- Low outer panel on a bus's flank, between the middle skirt and the wheel arch's panel. 400 of this hand a year.
- Datum: middle of the flank, x along it (this panel lies on the negative side); z above the road; depth outward from the sill's face.
- The sill offers a flat face from z = 245 to 365. An elastic adhesive bead on it, 6 thick and 16 wide, runs along z = 280 from x = -655 to -1025.
- A pillar stands on the sill from x = -635 to -695, its outer face flush with the sill's.
- The middle skirt ends near x = -644. Its outer section must run on: depth 23 at z = 222, 10.5 from 258 to 305, 20 from 380 to 408, 10.5 above 422.
- The arch panel's opening is edged by a line from (-1170, 60) to (-1060, 474), rounded 130 at the top, then level at 474.
- Sun, stones and hose-washing.

The visible section is set by the neighbour, so what remains is how to make it and where to stop. At 400 a year I vacuum-form it from 4.5 mm ASA, which stands up to sunlight, trim it on the router and paint it. A forming tool is cheap enough for this volume.

The land at depth 10.5 is the sum of the 6 mm bead and the 4.5 mm wall, so the panel's back lies flat on the adhesive. The ridge above it stands 9.5 mm proud and stiffens the part that rises past the sill. Every step in the section slopes, so the panel lifts straight off its tool.

I stop it at x = -650, z = 222 and 2 mm inside the arch panel's opening. The foot is about 475 mm long and grows 475 x 80e-6 x 30 = 1.1 mm on a hot day, which that seam takes.

The upper edge has only the pillar behind it, 6 mm off its first 45 mm; the one bead along z = 280 is too little to hold the panel. On it alone, with 3 MPa for the adhesive's modulus, a push of 20 N at that edge, 192 mm above the bead, turns the panel by 20 x 192 x 6 / (3 x 370 x 16^3 / 12) = 0.06 rad, and the edge gives way by some 12 mm. So I ask the sill's designer for a second bead, as long and as wide, along z = 345, which must be settled before the panel is made; it is about 11 mm thick, as the panel's back stands that far off there. The panel's shape suits it without a change.

With both beads, 65 mm apart, the same push presses the upper one with 20 x 192 / 65 = 59 N and pulls the lower one with 39 N. They yield by 59 x 11 / (3 x 370 x 16) = 0.04 mm and 39 x 6 / (3 x 370 x 16) = 0.01 mm, which moves the edge by less than 0.2 mm. What remains is the panel's own bending, above the upper bead and between the two: with 2000 MPa for ASA, and 300 mm of the length sharing the push, 20 x 127^2 x (127 + 65) / (3 x 2000 x 300 x 4.5^3 / 12) = 4.5 mm.

CAD program (build123d, mm):

```python
"""Skirt end mirrored. Here y is the height above the road, and z runs outward from the middle of the bus: the sill's face is at z = 888."""

import math
from functools import cache
from build123d import *

AXLE_Y = 1875
FRAME_X, BOND_T = 888, 6  # outer face of the sill, and the lower elastic bead on it, which lets the panel grow in the sun; the upper one, still to be added to the sill along y = 345, is about 11 thick
SKIN = 4.5
GAP = 4
LAND_X = FRAME_X + BOND_T + SKIN
BAY_Y = 646  # half of the centre bay
WAIST_Z = 876
SKIRT = [(1170, 60, 0), (1060, 474, 130)]
FLAP_SECTION = [(205, 913), (242, 909), (258, LAND_X), (305, LAND_X), (380, 908), (408, 908), (422, LAND_X), (490, LAND_X)]
FLAP_Z = 222


def outline(corners, inset=0, z=0):
    """Lines and arcs round corners (x, y, radius) that run anticlockwise, drawn smaller by inset."""
    points = [Vector(c[0], c[1], z) for c in corners]
    runs = []
    for k, corner in enumerate(corners):
        into, out = (points[k] - points[k - 1]).normalized(), (points[(k + 1) % len(points)] - points[k]).normalized()
        turn = math.atan2(into.cross(out).Z, into.dot(out))
        left = Vector(-into.Y - out.Y, into.X + out.X).normalized()
        tip, hand = points[k] + left * (inset / math.cos(turn / 2)), math.copysign(1, turn)
        if len(corner) > 2 and corner[2]:
            radius = max(corner[2] - inset * hand, 1)
            leg = radius * abs(math.tan(turn / 2))
            runs.append([tip - into * leg, tip + left * (hand * radius * (1 / math.cos(turn / 2) - 1)), tip + out * leg])
        else:
            runs.append([tip])
    edges = []
    for run, following in zip(runs, runs[1:] + runs[:1]):
        edges += [Edge.make_three_point_arc(*run)] if len(run) == 3 else []
        edges += [Edge.make_line(run[-1], following[0])] if (run[-1] - following[0]).length > 1e-6 else []
    return edges


def rounded(corners, inset=0):
    return Face(Wire(outline(corners, inset)))


def both_ways(half):
    """The corners of a symmetric outline from those of its right half, bottom first."""
    return [*half, *((-c[0], *c[1:]) for c in reversed(half))]


def oblong(x0, x1, y0, y1, radius=0):
    return [(x0, y0, radius), (x1, y0, radius), (x1, y1, radius), (x0, y1, radius)]


def beside(line, distance):
    """The polyline that runs at a distance to the right of another."""
    points = [Vector(p) for p in line]
    ways = [(b - a).normalized() for a, b in zip(points, points[1:])]
    moved = [p + Vector(a.Y + b.Y, -a.X - b.X) * (distance / (1 + a.dot(b))) for p, a, b in zip(points, ways[:1] + ways, ways + ways[-1:])]
    return [(p.X, p.Y) for p in moved]


def softened(line, radius):
    """A polyline with its sharper corners broken as by a radius."""
    points = [Vector(p) for p in line]
    out = [points[0]]
    for before, corner, after in zip(points, points[1:], points[2:]):
        a, b = (corner - before).normalized(), (after - corner).normalized()
        turn = math.degrees(math.atan2(a.cross(b).Z, a.dot(b)))
        count = math.ceil(abs(turn) / (4 if radius > 20 else 12 if turn < 0 else 18))
        if count < 2:
            out.append(corner)
            continue
        facet = 2 * radius * math.tan(math.radians(abs(turn) / count / 2))
        out.append(corner - a * (radius * math.tan(math.radians(abs(turn) / 2)) - facet / 2))
        for k in range(1, count):
            out.append(out[-1] + a.rotate(Axis.Z, turn * k / count) * facet)
    return [(p.X, p.Y) for p in (*out, points[-1])]


def panel(form, trim, floor, wall=SKIN, under=0):
    """A skin between two depths of a form, trimmed to an outline and cut off at a floor."""
    with BuildPart() as part:
        extrude(Pos(0, 0, floor) * trim, amount=600, dir=(0, 0, 1))
        add(form(under), mode=Mode.INTERSECT, clean=False)
        add(form(wall), mode=Mode.SUBTRACT, clean=False)
    return part.part


@cache
def flap_form(wall):
    section = beside(softened(FLAP_SECTION, 10), wall)
    with BuildPart() as part:
        with BuildSketch(Plane.YZ):
            Polygon((section[0][0], 800), (section[-1][0], 800), *reversed(section), align=None)
        extrude(amount=1200, both=True)
    return part.part


def skirt_end_trim():
    return rounded(both_ways(SKIRT), GAP / 2) & rounded(oblong(BAY_Y + GAP, AXLE_Y, FLAP_Z, WAIST_Z))


def make_skirt_end():
    return panel(flap_form, skirt_end_trim(), 850)


piece = make_skirt_end()

with BuildPart() as part:
    add(piece)
    mirror(about=Plane.YZ, mode=Mode.REPLACE)

result = part.part
```
